Background: a pipe cutter keeps its spare wheel in the hollow rear of its knob. This part closes the hollow and holds the wheel, so that both come out together, without tools.

Depths are measured inward from the seat in the knob.
- Recess outside the seat: 30.6 mm across, 1.5 mm deep.
- Hollow: 29.4 mm across at the seat, narrowing 2 degrees per side.
- Two opposite windows in its wall, 8.1 mm wide, from 6 to 9 mm deep.
- Two keyways, 1.9 mm wide and 2.8 mm deep, at 45 degrees to the windows, reaching 30.4 mm across.
- Spare wheel: 20 mm across, 9.4 mm wide, from 0.1 to 9.5 mm deep. Its needle bearing has a 6 mm bore; the needles end 8.2 mm deep.
- The screw's end is 9.9 mm deep.
- Opened by thumbnail, sometimes with greasy hands. 50,000 needed each year.

Everything here snaps, so the material is acetal, which bends repeatedly and slides well. It is injection moulded in one piece, with side cores for the barbs and beads.

The disc is 30.4 mm across and 1.6 mm thick. Two arms, about 1 mm thick, carry 0.4 mm barbs that spring into the windows. The barbs are ramped both ways, gently for going in and at 45 degrees for coming out, because a square ledge would lock the cap in. Snapping in strains the arms by about 1.5 %. How firmly the ramps hold needs a trial on first samples.

A lip runs round 120 degrees of the edge with a gap beneath it for the thumbnail, 0.8 mm at the rim. Two keys let the cap in only where the barbs face the windows.

The wheel sits on a 6 mm peg split by a 3 mm slot. Beads standing 0.25 mm proud close in as the wheel goes on, then spring out behind its needles, so the wheel leaves with the cap.

CAD program (FreeCAD, mm):

```python
"""Cap. z runs outward along the knob's axis, with the seat at z = CAP_X, so a depth is CAP_X - z."""

import math
import FreeCAD as App
import Part
from FreeCAD import Vector

HUB_W = 9.4
AXLE_D = 6
ROOM_R = 14.7
WINDOW_X = 123.2
WINDOW_L = 3.2
CAP_X, CAP_R, CAP_T, LIP_R, LIP_H, LIP_ARC = 132.3, 15.2, 1.6, 16.3, 1.3, 120
ARM_W, ARM_T, BARB, BARB_X, BARB_RAMP, NAIL_GAP = 7, 0.9, 0.4, WINDOW_X + WINDOW_L - 0.55, 45, 0.7
KEY_W, KEY_H, KEY_TURN = 1.6, 2.5, 45  # two keys let the cap in only where its barbs meet the windows
SPARE_X, PEG_SLIT, PEG_BEAD = CAP_X - 0.1 - HUB_W / 2, 3, 0.25  # the spare wheel clicks onto a split peg
BEAD_X = SPARE_X - HUB_W / 2 + 0.9

Z_AXIS = Vector(0, 0, 1)


def tan(degrees):
    return math.tan(math.radians(degrees))


def turned(points, start=0, arc=360):
    """Revolve a closed profile of (radius, z) points about the z axis, from the angle start."""
    vectors = [Vector(radius, 0, z) for radius, z in points]
    profile = Part.Face(Part.makePolygon(vectors + vectors[:1]))
    return profile.rotated(Vector(), Z_AXIS, start).revolve(Vector(), Z_AXIS, arc)


def tapered_block(length, width, height, taper):
    """Block centred on the z axis, narrowing from z = 0 to z = height."""
    x, y, h = length / 2, width / 2, abs(height)
    inset = h * tan(taper)
    block = Part.makeWedge(-x, 0, -y, inset - y, inset - x, x, h, y, y - inset, x - inset)
    return block.rotated(Vector(), Vector(1, 0, 0), math.copysign(90, height))


hook, tip, top = BARB_X + BARB / tan(BARB_RAMP), WINDOW_X + 0.4, CAP_X + CAP_T
wall = ROOM_R - (CAP_X - hook) * tan(2)  # the knob's, at the window

# snap arm; its barb is ramped both ways, so the cap comes off by its lip
arms = turned([
    (wall - 0.1 - ARM_T, tip),
    (wall - 0.3, tip),
    (wall + BARB, BARB_X - 0.4),
    (wall + BARB, BARB_X),
    (wall - 0.1, hook + 0.1 / tan(BARB_RAMP)),
    (wall, CAP_X),
    (wall - 0.2 - ARM_T, CAP_X),
], start=90)  # the seam falls between the arms
arms = arms.common(
    tapered_block(3 * CAP_R, ARM_W + 0.3, tip - CAP_X - 1, 1).translated(Vector(0, 0, CAP_X))
)

disc = Part.makeCone(CAP_R - 0.1, CAP_R, CAP_T, Vector(0, 0, CAP_X))

# undercut for a thumbnail
lip = turned([
    (CAP_R - 4, top),
    (CAP_R, top),
    (LIP_R, top + NAIL_GAP),
    (LIP_R - 0.1, top + LIP_H),
    (CAP_R - 2, top + LIP_H),
], start=-LIP_ARC / 2, arc=LIP_ARC)
rims = [
    edge for edge in lip.Edges
    if isinstance(edge.Curve, Part.Circle) and edge.CenterOfMass.z > top + LIP_H - 0.01
]
lip = lip.makeFillet(0.5, rims)

# the keys
key = tapered_block(2, KEY_W, -KEY_H, 1).translated(Vector(CAP_R - 1.2, 0, CAP_X))
keys = [key.rotated(Vector(), Z_AXIS, angle) for angle in (KEY_TURN, KEY_TURN + 180)]

# the split peg; its beads lie behind the spare wheel's needles
end, r = SPARE_X - HUB_W / 2, AXLE_D / 2
peg = turned([
    (0, end),
    (r - 0.3, end),
    (r + PEG_BEAD, BEAD_X - 0.2),
    (r + PEG_BEAD, BEAD_X),
    (r - 0.08, BEAD_X + 0.5),
    (r, CAP_X),
    (0, CAP_X),
])
peg = peg.cut(
    tapered_block(2 * AXLE_D, PEG_SLIT + 0.2, CAP_X - end, 0.6).translated(Vector(0, 0, end))
)

result = disc.multiFuse([arms, lip, *keys, peg]).removeSplitter()
Part.show(result)
```
